Two identical discs, one above and one below the sheet, slit soft aluminium up to 0.7 mm thick as they are pushed along it.

- Their axles are parallel and 59 mm apart. The discs meet at one cutting plane and must overlap by 0.5 to 1.5 mm.
- Each turns on a 608 bearing, 22 mm outside and 7 mm wide.
- A spacer ring, 12 mm across, reaches the bearing's inner ring from the cutting plane's side.
- The axles press the discs lightly together; the sheet pushes them apart.
- Each runs in a pocket 62 mm across, with 10 mm from the cutting plane to the pocket's open side.
- The edge should last and be easy to regrind.
- It is wiped with oil; 3,000 a year.

A 60 mm disc on axles 59 mm apart gives 1 mm of overlap, in the middle of the range, and clears the pocket by 1 mm all round.

Tool steel O1 is turned, hardened to 60 HRC and then ground on bore, face and rim. The flat face is the cutting side, so regrinding it restores the edge; the spacer ring must then be shortened by as much. Behind the edge the rim is straight for 1.5 mm, then tapers in by 3 mm on the radius to keep clear of the sheet.

The bearing is a light press fit, 0.01 mm tight, in a 7 mm deep seat. A 1.5 mm lip on the cutting side rests against its outer ring and takes the side thrust. The lip's 18 mm bore lets the spacer through. Seat and lip together make the disc 8.5 mm thick, within the 10 mm available.

The model, in FreeCAD:

```python
"""Knife."""

import FreeCAD as App
import Part
from FreeCAD import Vector

KNIFE_D = 60
KNIFE_T = 8.5
KNIFE_LAND = 1.5
KNIFE_BEVEL = 3
BEARING = (8, 22, 7)  # ISO 15 ball bearing 608
KNIFE_SEAT = BEARING[1] - 0.01
KNIFE_BORE = 18
KNIFE_LIP = KNIFE_T - BEARING[2]

rim, seat, bore = KNIFE_D / 2, KNIFE_SEAT / 2, KNIFE_BORE / 2

land = Part.makeCylinder(rim, KNIFE_LAND)
bevel = Part.makeCone(rim, rim - KNIFE_BEVEL, KNIFE_T - KNIFE_LAND, Vector(0, 0, KNIFE_LAND))

result = (
    land.fuse(bevel)
    .cut(Part.makeCylinder(bore, KNIFE_T))
    .cut(Part.makeCylinder(seat, BEARING[2], Vector(0, 0, KNIFE_LIP)))
)
Part.show(result)
```
